A table-top robot arm, built 600 times a year for classrooms, needs a fixed base inside a 200 mm circle that carries its turning upper part and lets the cables down its axis. With z = 0 at the table and x to the front, the table has M8 threads on a 155 mm circle every 60° from the front and one at −30°, and 6 mm dowels at ±90°; the arm's reducer comes down to z = 114 with a 40 mm pilot, eight M4 threads on 52 mm, the first 22.5° from the front, and a 4 mm dowel on the same circle at the back, is 80 mm wide above z = 130, and the turret begins at z = 150. A 90 × 94 mm connector plate stands at the back, centred at z = 58, with M4 screws at y = ±40 and z = 18, 58 and 98; a stop block 28 mm wide and 11 mm high at the top front takes 3 kN sideways, and the drives can tilt the base with 113 N m. The reducer's pilot and the flange of the cables' tube under it are 5.5 mm deep together. Two M4 screws at y = ±8.8 and z = 143.5 hold the stop block. A 114 mm cover closes the base from below, with four M4 screws on 102 mm at 45° to the front, and has 4.5 mm of height with their heads. Earth wires need two M4 screws inside and an M5 bolt in the foot, and a 13 × 4 mm mastering key stands across the gap to the turret on the left.

The base has to be a hollow column with a floor partway up, open below so that the reducer's screws and the wiring can be reached. That is a sand casting in A356, cored, heat treated to T6 and then milled where things mate.

The foot is 180 mm across and 8 mm thick, with a 10 mm fillet into a column that tapers from 115 to 103 mm. The wall is 7 mm below the floor. A full ring of that size sees 113,000 / (π × 51.7² × 7) = 2 MPa, so the tilt is no issue, even with a 70 × 78 mm window behind the connector plate. Above the floor it is 4.5 mm, and thicker behind the stop.

The floor is 8 mm thick under the reducer's screws. A flat boss at the back gives the connector plate its sealing face. The stop block sits in a notch, whose sides take the 3 kN on about 2.8 × 8 mm, or 134 MPa. That is high for this alloy, which yields at about 165 MPa in T6 and at half of that as cast, and is to be tested.

The model, in build123d:

```python
"""Pedestal."""

import math
from collections import namedtuple
from functools import cache
from build123d import *

Holes = namedtuple("Holes", "kind side level spots d depth through", defaults=(False,))
SIDES = {"+X": (1, 0, 0), "-X": (-1, 0, 0), "+Y": (0, 1, 0), "-Y": (0, -1, 0), "+Z": (0, 0, 1), "-Z": (0, 0, -1)}
PITCH = {2.5: 0.45, 3: 0.5, 4: 0.7, 5: 0.8, 8: 1.25}
CLEAR = {3: 3.4, 4: 4.5, 5: 5.5, 8: 9}
DRILL_POINT = 140
TAP_RUN_OUT = 3  # pitches drilled under a blind thread
LEAD_IN = 0.4
SLIP_HOLE = {3: 3.02, 4: 4.02}  # reamers for m6 pins that slide in
GAP = 1  # between two links
CAST_PLAY = 1  # half of what is left on each side of the window for milling


def ring(d, count, start=0):
    return [(d / 2 * math.cos(a), d / 2 * math.sin(a)) for a in (math.radians(start + 360 * k / count) for k in range(count))]


def grid(us, vs):
    return [(u, v) for u in us for v in vs]


def both(size, middle=0):
    return (middle - size, middle + size)


SHOULDER_HEIGHT = 230
Reducer = namedtuple("Reducer", "size flange_d flange_t pcd screws screw body_d length pilot pilot_t floor spline_r race_r out_pcd out_screws out_screw out_pilot shaft shaft_length bore grams")
SIZE_20 = Reducer(20, 93, 7, 82, 8, 4, 72, 24.5, 67, 13.5, -8.5, 25.5, 27, 32, 8, 5, 20, 10, 22, 0, (600, 24, 1, 230, 125))
SIZE_17_HOLLOW = Reducer(17, 80, 20, 74, 8, 3, 62, 36, 54, 6, 0.8, 21.5, 29, 52, 8, 4, 40, 25, 26, 21, (490, 26, 1, 290, 145))
SIZE_11 = Reducer(11, 54, 3, 47, 4, 3, 40, 25, 20, 0.5, 0.8, 14, 15, 20, 6, 3, 10, 6, 6, 0, (115, 7, 0.3, 58, 27))
SIZE_8 = Reducer(8, 44, 3, 37.5, 4, 3, 30, 25, 20, 3, 0.8, 10, 10.5, 13, 4, 3, 5, 5, 0, 0, (72, 2.4, 0.2, 28, 11))
Dowels = namedtuple("Dowels", "d length case output")
DOWELS = {
    20: Dowels(4, 10, ring(SIZE_20.pcd, 1), ring(42, 2)),
    17: Dowels(4, 10, ring(73, 1, 90), ring(SIZE_17_HOLLOW.out_pcd, 1, 180)),
    11: Dowels(3, 6, ring(SIZE_11.pcd, 1), ring(21, 1)),
    8: Dowels(3, 6, ring(SIZE_8.pcd, 1, 135), ring(15.4, 1)),
}
ZERO_KEY, ZERO_KEY_Y = (13, 4), 48.5


def output_spots(unit):
    return ring(unit.out_pcd, unit.out_screws, 180 / unit.out_screws)


WALL, COLUMN_WALL, PAD = 4.5, 7, 1
DECK_T, DECK_PAD_R, DECK_HOLE = 8, 31, 36  # where a hollow reducer's output is bolted on
NOSE_LENGTH = 80
FOOT_R, FOOT_T, FOOT_FILLET, FOOT_PCD = 90, 8, 10, 155
COLUMN_FOOT_R, COLUMN_TOP_R = 57.5, 51.5
COLUMN_TOP = SHOULDER_HEIGHT - NOSE_LENGTH - GAP
DECK_X = NOSE_LENGTH + SIZE_17_HOLLOW.length
DECK_Z = SHOULDER_HEIGHT - DECK_X
HEX_BOLT_ANGLE = -30
FOOT_BOLTS, FOOT_DOWELS, HEX_BOLT = ring(FOOT_PCD, 6), ring(FOOT_PCD, 2, 90), ring(FOOT_PCD, 1, HEX_BOLT_ANGLE)
SPOT_FACE = 0.5
HEX_RECESS, HEX_RECESS_D, HEX_SEAT = ring(176, 1, HEX_BOLT_ANGLE), 40, FOOT_T - 1.5
FLOOR_R, FLOOR_RECESS, FLOOR_SCREWS = 57, 4.5, ring(102, 4, 45)
PANEL_X = -61
PANEL_HALF = 45
PANEL_Z = (11, 105)
PANEL_WINDOW, PANEL_WINDOW_CORNER = (70, 78), 5.5  # milled, and about 2 clear of all that stands on the plate
PANEL_SCREWS = grid(both(PANEL_HALF - 5), (PANEL_Z[0] + 7, sum(PANEL_Z) / 2, PANEL_Z[1] - 7))
EARTH_STUDS, EARTH_STUD_Z, EARTH_BOSS, EARTH_BOLT = grid([-4], both(42)), 16, (14, 18, 14), [(-76, 22)]
STOP_X = 47
STOP_HALF = 14
STOP_HEIGHT = 11
STOP_CORNER = 3
STOP_WALL = 5.5
STOP_SCREWS = grid(both(8.8), [COLUMN_TOP - STOP_HEIGHT / 2])
PEDESTAL_HOLES = [
    Holes("bore", "+Z", DECK_Z, [(0, 0)], SIZE_17_HOLLOW.out_pilot, 5.5),
    Holes("mill", "+Z", DECK_Z, [(0, 0)], DECK_HOLE, DECK_T, True),
    Holes("drill", "+Z", DECK_Z, output_spots(SIZE_17_HOLLOW), CLEAR[4], DECK_T, True),
    Holes("ream", "+Z", DECK_Z, DOWELS[17].output, SLIP_HOLE[4], DECK_T, True),
    Holes("mill", "+Z", FOOT_T, FOOT_BOLTS + EARTH_BOLT, 20, SPOT_FACE),
    Holes("mill", "-Z", 0, [(0, 0)], 2 * FLOOR_R + 1, FLOOR_RECESS),
    Holes("drill", "-Z", 0, FOOT_BOLTS + HEX_BOLT, CLEAR[8], FOOT_T, True),
    Holes("ream", "-Z", 0, FOOT_DOWELS, 6, FOOT_T, True),
    Holes("tap", "-Z", FLOOR_RECESS, FLOOR_SCREWS, 4, 8),
    Holes("mill", "-Z", EARTH_STUD_Z - 2 * PAD, EARTH_STUDS, 12, 2 * PAD),
    Holes("tap", "-Z", EARTH_STUD_Z, EARTH_STUDS, 4, 8),
    Holes("tap", "-Z", 0, EARTH_BOLT, 5, FOOT_T + 2 * PAD, True),
    Holes("tap", "-X", PANEL_X, PANEL_SCREWS, 4, 8.5),
    Holes("tap", "+X", STOP_X, STOP_SCREWS, 4, STOP_WALL, True),
]


def seat(side, level, u=0, v=0):
    """A place on a face, with z pointing out of it."""
    point = [u, v]
    point.insert("XYZ".index(side[1]), level)
    return Plane(point, x_dir=(0, 1, 0) if side[1] == "X" else (1, 0, 0), z_dir=SIDES[side]).location


def seats(side, level, spots):
    return [seat(side, level, *spot) for spot in spots]


def rod(axis, radius, start, end, spots=((0, 0),), mode=Mode.ADD):
    """Cylinders along X, Y or Z."""
    with Locations(*seats("+" + axis, (start + end) / 2, spots)):
        Cylinder(radius, abs(end - start), mode=mode)


def block(xs, ys, zs, mode=Mode.ADD, frame=Location()):
    with Locations(frame * Pos(sum(xs) / 2, sum(ys) / 2, sum(zs) / 2)):
        Box(*(abs(b - a) for a, b in (xs, ys, zs)), mode=mode)


def prism(outline, axis, start, end, mode=Mode.ADD, taper=0, frame=Location()):
    """Extrudes a sketch, drawn in the other two coordinates, along X, Y or Z."""
    plane = {"X": Plane.YZ.offset(start), "Y": Plane.XZ.offset(-start), "Z": Plane.XY.offset(start)}[axis]
    way = Vector(SIDES[("+" if end > start else "-") + axis])
    way = (frame * Pos(way)).position - frame.position
    extrude(frame * (plane * outline), abs(end - start), dir=way, taper=taper, mode=mode)


def polygon(corners):
    """A sketch through corners (u, v), or (u, v, radius) where they are rounded."""
    with BuildSketch(mode=Mode.PRIVATE) as outline:
        points = [corner[:2] for corner in corners]
        area = sum(a[0] * b[1] - a[1] * b[0] for a, b in zip(points, points[1:] + points[:1]))
        Polygon(*points[:: 1 if area > 0 else -1], align=None)
        for corner in corners:
            if len(corner) > 2:
                fillet(outline.vertices().sort_by_distance((*corner[:2], 0))[0], corner[2])
    return outline.sketch


def pad(size, corner, spots=((0, 0),)):
    """A sketch of rectangles with round corners."""
    with BuildSketch(mode=Mode.PRIVATE) as outline:
        with Locations(*spots):
            RectangleRounded(*size, corner)
    return outline.sketch


def slot(size, spots, rotation=0):
    with BuildSketch(mode=Mode.PRIVATE) as outline:
        with Locations(*spots):
            SlotOverall(*size, rotation=rotation)
    return outline.sketch


def zero_slot(x=0, z=0):
    """Cuts one link's half of the mastering slot, which lies across the joint's gap at x, or at z."""
    prism(slot(ZERO_KEY, [(x, z)], 90 * bool(z)), "Y", ZERO_KEY_Y, ZERO_KEY_Y + WALL, Mode.SUBTRACT)


def turned(profile, places=(Location(),), mode=Mode.ADD):
    """Revolves corners (radius, z) about the z axis of each place."""
    solid = revolve(Plane.XZ * polygon(profile), Axis.Z, mode=Mode.PRIVATE)
    add([place * solid for place in places], mode=mode)


def point_length(d):
    return d / 2 / math.tan(math.radians(DRILL_POINT / 2))


def pilot_drill(kind, d, depth):
    """Diameter and full-size depth of the drill that goes ahead of a tap or reamer."""
    if kind == "tap":
        return d - PITCH[d], depth + TAP_RUN_OUT * PITCH[d]
    return (round(d) - 0.2, depth + 1) if kind == "ream" else (d, depth)


def hole(places, kind, d, depth, through=False):
    """Cuts one kind of hole at each place; seats and dowel holes get their lead-in."""
    r = d / 2
    mouth = [(r + LEAD_IN, 0), (r, -LEAD_IN)] if kind in ("bore", "ream") else [(r, 0)]
    drill, reach = pilot_drill(kind, d, depth)
    if through or kind in ("bore", "mill"):
        floor = [(0, -depth)]
    else:
        floor = [(drill / 2, -depth), (drill / 2, -reach)] * (drill < d) + [(0, -reach - point_length(drill))]
    turned([(0, 0), *mouth, (r, -depth), *floor], places, Mode.SUBTRACT)


def holes(patterns):
    for h in patterns:
        hole(seats(h.side, h.level, h.spots), h.kind, h.d, h.depth, h.through)


def column_radius(z):
    return COLUMN_FOOT_R + (COLUMN_TOP_R - COLUMN_FOOT_R) * (z - FOOT_T) / (COLUMN_TOP - FOOT_T)


def panel_outline():  # the flat boss for the connector plate
    top = PANEL_Z[1] + 1
    return polygon([(-PANEL_HALF - 3, 1), (PANEL_HALF + 3, 1), (PANEL_HALF + 1, top, 5), (-PANEL_HALF - 1, top, 5)])


def panel_corners(width, height, radius):
    (left, right), (low, high) = both(width / 2), both(height / 2, sum(PANEL_Z) / 2)
    return [(y, z, radius) for y, z in ((left, low), (right, low), (right, high), (left, high))]


def window_corners(stock=0):
    return panel_corners(*(size - 2 * stock for size in PANEL_WINDOW), PANEL_WINDOW_CORNER)


@cache
def pedestal_skin():
    with BuildPart() as skin:
        turned([(0, 0), (FOOT_R, 0), (FOOT_R - 0.3, FOOT_T, 1.5), (COLUMN_FOOT_R, FOOT_T, FOOT_FILLET), (COLUMN_TOP_R, COLUMN_TOP), (0, COLUMN_TOP)])
        prism(panel_outline(), "X", 0, PANEL_X)
    return skin.part


@cache
def pedestal_casting():
    ceiling, floor = DECK_Z - DECK_T + PAD, DECK_Z - PAD
    with BuildPart() as casting:
        add(pedestal_skin())
        turned([(0, 0), (column_radius(0) - COLUMN_WALL, 0), (column_radius(ceiling) - COLUMN_WALL, ceiling, 4), (0, ceiling)], mode=Mode.SUBTRACT)
        turned([(0, floor), (column_radius(floor) - WALL, floor, 4), (COLUMN_TOP_R - WALL, COLUMN_TOP), (0, COLUMN_TOP)], mode=Mode.SUBTRACT)
        prism(polygon(window_corners(2 * CAST_PLAY)), "X", 0, PANEL_X, Mode.SUBTRACT)
        rod("Z", DECK_PAD_R, DECK_Z - DECK_T, DECK_Z)
        rod("Z", 5, 0, FLOOR_RECESS + 14, FLOOR_SCREWS)
        prism(pad(EARTH_BOSS[:2], 5, [(x, y + math.copysign(2, y)) for x, y in EARTH_STUDS]), "Z", EARTH_STUD_Z - 2 * PAD, EARTH_STUD_Z + EARTH_BOSS[2])
        prism(pad((7.5, 2 * STOP_HALF + 4), 3, [(STOP_X - STOP_WALL + 3.75, 0)]), "Z", COLUMN_TOP - STOP_HEIGHT - WALL, COLUMN_TOP)
    return casting.part


with BuildPart() as pedestal:
    add(pedestal_casting())
    prism(pad((2 * STOP_HALF, 2 * STOP_HEIGHT), STOP_CORNER, [(0, COLUMN_TOP)]), "X", STOP_X, FOOT_R, Mode.SUBTRACT)
    zero_slot(z=COLUMN_TOP + GAP / 2)
    block((-FOOT_R, PANEL_X), both(FOOT_R), (FOOT_T, PANEL_Z[1]), Mode.SUBTRACT)
    prism(polygon(window_corners()), "X", 0, PANEL_X, Mode.SUBTRACT)
    rod("Z", HEX_RECESS_D / 2, HEX_SEAT, FOOT_T + 1, HEX_RECESS, Mode.SUBTRACT)
    holes(PEDESTAL_HOLES)

result = pedestal.part
```
